This plate carries the gearbox that turns a column, and sets how deep its pinion meshes with a fixed ring gear. Datum: the gearbox axis, 205.7 mm from the slew axis.

- Gearbox: 85 mm square, spigot 80 mm and 28 long, four M6 threads 12 deep on a 100 mm circle at 45°.
- Pinion: 76 mm over the teeth. Its 40 mm of teeth start 43 mm below the gearbox face; the ring's teeth lie 33 to 73 mm below the turntable's top.
- Turntable: an 88 mm hole on the axis and four M10 threads, 90 mm apart radially and 120 across.
- Adjustment: at least 1.5 mm each way along the radius.
- Room: the column's wall is 105.7 mm inward; the turntable ends at a radius of 280 mm.
- Load: 220 N m at the pinion in a hard stop, so 6.5 kN at its 34 mm pitch radius.
- The drive should lift out whole. 100 a year.

Mesh depth is the point of this plate, so its four 11 mm holes are slots that run radially and give 2 mm each way. Friction under four M10 screws holds the setting: at roughly 38 kN each and 0.12, that is 18 kN against 6.5.

The blank is laser-cut from 12 mm S235, 122 × 148 mm, which leaves 8.5 mm of metal outside the slots. Its corners stay inside the turntable's edge.

The 80 mm bore is machined, with a 0.5 mm lead-in for the spigot. The 76 mm pinion follows through the turntable's 88 mm hole, so plate, gearbox and pinion come out together.

The gearbox screws enter from the turntable's side. Their heads sink into counterbores 6.5 mm deep, so the plate lies flat, with 5.5 mm left under each head. The price of 12 mm is small: pinion and ring overlap by 38 of their 40 mm.

CAD program (FreeCAD, mm):

```python
"""Slew drive plate, drawn underside up: the gearbox sits on z = 0, its axis is the z axis, and x runs along the radius."""

import FreeCAD as App
import Part
from FreeCAD import Vector
from math import cos, radians, sin

CLEAR = {4: 4.5, 5: 5.5, 6: 6.6, 8: 9, 10: 11, 12: 13.5, 14: 15.5, 16: 17.5}
COUNTERBORE = {6: (11, 6.5), 8: (14, 8.5)}
LEAD_IN = 0.5
SLEW_REDUCER = {"pilot": 80, "circle": 100, "screw": 6}
SLEW_PLATE = {"x": 122, "y": 148, "t": 12, "pitches": (90, 120), "reducer": SLEW_REDUCER}
DRIVE_SLOT = 4  # the plate slides this far in all, from end to end, to set the backlash


def circle(d, count, start=0.0):
    return [(d / 2 * cos(radians(start + 360 * k / count)), d / 2 * sin(radians(start + 360 * k / count))) for k in range(count)]


def grid(dx, dy, x=0.0, y=0.0):
    return [(x + i * dx / 2, y + j * dy / 2) for i, j in ((1, 1), (-1, 1), (-1, -1), (1, -1))]


def turned(points):
    """Revolves a profile of (radius, z) about the z axis."""
    corners = [Vector(r, 0, z) for r, z in points]
    profile = Part.Face(Part.makePolygon(corners + corners[:1]))
    return profile.revolve(Vector(0, 0, 0), Vector(0, 0, 1), 360)


def slot(x, y, length, d, height):
    """A slot along x, with its length taken between the end centres."""
    a, r = length / 2, d / 2
    edges = [
        Part.LineSegment(Vector(x - a, y - r, 0), Vector(x + a, y - r, 0)).toShape(),
        Part.Arc(Vector(x + a, y - r, 0), Vector(x + a + r, y, 0), Vector(x + a, y + r, 0)).toShape(),
        Part.LineSegment(Vector(x + a, y + r, 0), Vector(x - a, y + r, 0)).toShape(),
        Part.Arc(Vector(x - a, y + r, 0), Vector(x - a - r, y, 0), Vector(x - a, y - r, 0)).toShape(),
    ]
    return Part.Face(Part.Wire(edges)).extrude(Vector(0, 0, height))


def counterbored(points, size, top):
    d, depth = COUNTERBORE[size]
    tools = []
    for x, y in points:
        tools.append(Part.makeCylinder(CLEAR[size] / 2, top, Vector(x, y, 0)))
        tools.append(Part.makeCylinder(d / 2, depth, Vector(x, y, top - depth)))
    return tools


def seat(d, face, depth):
    """A pilot bore with a lead-in, going from the face at z = face by depth (up if positive)."""
    way = 1 if depth > 0 else -1
    return turned([(0, face), (d / 2 + LEAD_IN, face), (d / 2, face + way * LEAD_IN), (d / 2, face + depth), (0, face + depth)])


def reducer_holes(reducer):
    return circle(reducer["circle"], 4, 45)


size = SLEW_PLATE
reducer = size["reducer"]

plate = Part.makeBox(size["x"], size["y"], size["t"], Vector(-size["x"] / 2, -size["y"] / 2, 0))
plate = plate.makeFillet(5, [e for e in plate.Edges if e.BoundBox.ZLength > size["t"] / 2])

for x, y in grid(*size["pitches"]):
    plate = plate.cut(slot(x, y, DRIVE_SLOT, CLEAR[10], size["t"]))
plate = plate.cut(seat(reducer["pilot"], 0, size["t"]))
for tool in counterbored(reducer_holes(reducer), reducer["screw"], size["t"]):
    plate = plate.cut(tool)

result = plate.removeSplitter()
Part.show(result)
```
